A touch sensor hangs beside an upright, held firmly at its top. Its lower end needs an anchor, and that is this piece. Quantity: one a year.

Measure from the middle of the plate's foot, z up.
- The sensor sits on top at z = 3.2 and takes 4.8 mm studs, 1.7 mm high, at x = ±4, y = ±4.
- A fixed cross axle, 4.7 mm over its ribs, comes from the upright along y, at x = 0 and z = −4. It reaches from the +y side to y = 0.1.
- A 7.4 mm spacer bush on that axle has its face at y = 8.1.

A lever pushes the sensor's button along x with up to 2 N, 8.8 mm above the foot. The sensor must slide onto the axle by hand. Used outdoors in dry weather.

The axle lies 4 mm below the plate and only under its +y half, so the piece is a 2 × 2 stud plate with an eye under one row.

The eye is 7.4 mm wide and 7.7 mm long. Its +y face is at 7.85 mm, which leaves the spacer 0.25 mm. It runs up to the plate's 1.1 mm roof, so the 2 N side push goes straight from the studs to the axle and does not bend a thin neck.

The hole is reamed to 5.0 mm: the axle slides in by hand, and 0.3 mm of play does no harm at the free end of a sensor that is held at its top. Both mouths have the usual 6.2 mm recess for a snap pin.

Four solid studs of 4.86 mm grip the sensor. One piece is wanted, so it is laser-sintered in PA12, on its side.

The part in CadQuery (millimetres):

```python
"""Eye plate."""

import math
import cadquery as cq

P = 8.0  # pitch of studs and holes
PLATE = 3.2
BRICK = 3 * PLATE
PLAY = 0.1  # off each side of an element
GRIP = 0.06  # studs, pins and ribs are this much larger than their seats; the printer's offset is set to it on a trial build
WALL = 1.5
ROOF = 1.1
SOCKET = 4.8
STUD_D, STUD_H = SOCKET + GRIP, 1.7
TUBE_D, TUBE_BORE = P * math.sqrt(2) - SOCKET, 4.6
SOCKET_H = PLATE - ROOF
HOLE_D, HOLE_Z = 5.0, 5.6  # a printed axle runs with 0.3 of play, so the hole is 0.1 over the kit's
HOLE_TOP = BRICK - HOLE_Z
CBORE_D, CBORE_H = 6.2, 0.8
BOSS_D = 7.4  # bushes, connectors and the ends of flat beams
THICK = P - 2 * PLAY
FOOT = (True, True, False)


def hole_core(length):
    """The room of a pin hole with a counterbore at each end, along z about its middle."""
    cbores = (
        cq.Workplane("XY")
        .pushPoints([(0, 0, -length / 2), (0, 0, length / 2)])
        .cylinder(2 * CBORE_H, CBORE_D / 2)
    )
    return cq.Workplane("XY").cylinder(length, HOLE_D / 2).union(cbores)


def shell(cols, rows, height):
    """The four walls and the roof of a brick, open below."""
    length, width = cols * P - 2 * PLAY, rows * P - 2 * PLAY
    room = cq.Workplane("XY").box(length - 2 * WALL, width - 2 * WALL, height - ROOF, centered=FOOT)
    return cq.Workplane("XY").box(length, width, height, centered=FOOT).cut(room)


def brick(cols, rows, height):
    tubes = (
        cq.Workplane("XY")
        .rarray(P, P, cols - 1, rows - 1)
        .circle(TUBE_D / 2)
        .circle(TUBE_BORE / 2)
        .extrude(height - ROOF)
    )
    studs = (
        cq.Workplane("XY", origin=(0, 0, height))
        .rarray(P, P, cols, rows)
        .circle(STUD_D / 2)
        .extrude(STUD_H)
        .faces(">Z")
        .edges()
        .chamfer(0.15)
    )
    return shell(cols, rows, height).union(tubes).union(studs)


def make_eye_plate():
    """A 2 x 2 plate with a pin hole under its +y row."""
    r = BOSS_D / 2
    boss = (
        cq.Workplane("XZ", origin=(0, P / 2, 0))
        .moveTo(-r, SOCKET_H)
        .lineTo(-r, -HOLE_TOP)
        .threePointArc((0, -HOLE_TOP - r), (r, -HOLE_TOP))
        .lineTo(r, SOCKET_H)
        .close()
        .extrude((THICK - PLAY) / 2, both=True)
    )
    hole = hole_core(THICK).rotate((0, 0, 0), (1, 0, 0), 90).translate((0, P / 2, -HOLE_TOP))
    return brick(2, 2, PLATE).union(boss).cut(hole)


result = make_eye_plate()
```
